A 300 kg underwater vehicle hangs from two of these frames, four a year. Each takes up to 3,150 N upward, and 1,040 N along the hull when the sling leans, at a pin 248 mm above the hull's axis. The pin sits in a steel lug 28 mm square, whose fork will be slotted to suit the frame and is held by M8 cross bolts 174 and 198 mm above the axis; the fork's straight cheeks end at 218 mm. The frame is welded to four 63.5 × 6.35 mm angles with outer faces 130 mm from the axis. A 240 mm housing slides through its middle and, in one of the two, is tied to M10 bolts 150 mm to each side, cables with 22 mm plugs pass in the corners, and the hull round it has a radius of 225 mm.

The pull along the hull sets the thickness. It bends the plate over the angles with 1,040 × 118 mm = 123 N m. Spread over the two upper legs, 127 mm in all, that gives about 36 MPa in 12.7 mm plate. In 6.35 mm it would be about 144 MPa, more than welded 6061 bears at some 105 MPa.

The upward load is easy: shared by two M8 bolts, it presses their holes with about 15 MPa. They are plain 8.4 mm holes, drilled, so no thread in aluminium carries the lift.

The rest is laser-cut. A notch 30 mm wide lowers the edge to 218 mm, so the plate ends where the fork's rounded root begins. Plate this thick needs a wider cut, so the slots for the angles are 9.5 mm. The 246 mm bore clears the housing by 3 mm, and 32 mm corner notches pass the cables.

CAD program (OpenSCAD, mm):

```openscad
// Lifting frame. It lies in XY with its front face on z = 0 and the hull's axis through the origin; Y runs up, so heights named _Z are laid off along Y.

$fn = 96;

HULL_R = 225;
PLATE = 6.35;
THICK_PLATE = 12.7;
CORE = 130;  // half width of the square over the four stringers
LEG = 63.5;  // stringer angle
// play on each side in laser-cut slots; the jig holds a piece this near to the face that places it
FIT = 0.3;
WELD_GAP = 0.15;
FRAME_BORE = 246;  // a housing rides on its chocks, 3 clear of the metal
CABLE_WAY = 32;
CABLE_WAY_R = 140;
BOLT_R = 150;
LUG_W = 28;
LUG_Z = 218;
LUG_BOLTS_Z = [174, 198];
LUG_BOLT_HOLE = 8.4;
CLEAR_M10 = 11;
QUARTERS = [0, 90, 180, 270];  // turns about the hull's axis, one for each corner

// The four stringers pass through these; thick plate needs a wider cut.
module stringer_slots(thickness, play = FIT) {
    out = CORE + WELD_GAP;
    tip = CORE - LEG - FIT;
    back = out - max(PLATE + 2 * play, 0.75 * thickness);
    for (a = QUARTERS)
        rotate(a)
            polygon([[out, out], [tip, out], [tip, back], [back, back], [back, tip], [out, tip]]);
}

module cable_ways() {
    for (a = [45, 135])
        rotate(a)
            hull()
                for (x = [-CABLE_WAY_R, CABLE_WAY_R])
                    translate([x, 0])
                        circle(d = CABLE_WAY);
}

STRAP_BOLTS = [[-BOLT_R, 0], [BOLT_R, 0]];

module frame_face(radius, thickness = PLATE, bolts = STRAP_BOLTS) {
    difference() {
        circle(radius, $fn = 360);
        circle(d = FRAME_BORE, $fn = 360);
        cable_ways();
        stringer_slots(thickness);
        for (at = bolts)
            translate(at)
                circle(d = CLEAR_M10);
    }
}

module lift_frame_holes() {
    for (z = LUG_BOLTS_Z)
        translate([0, z])
            circle(d = LUG_BOLT_HOLE);
}

linear_extrude(THICK_PLATE)
    difference() {
        frame_face(HULL_R, THICK_PLATE);
        // a notch for the lug
        translate([-(LUG_W + 2) / 2, LUG_Z])
            square([LUG_W + 2, LUG_W]);
        lift_frame_holes();
    }
```
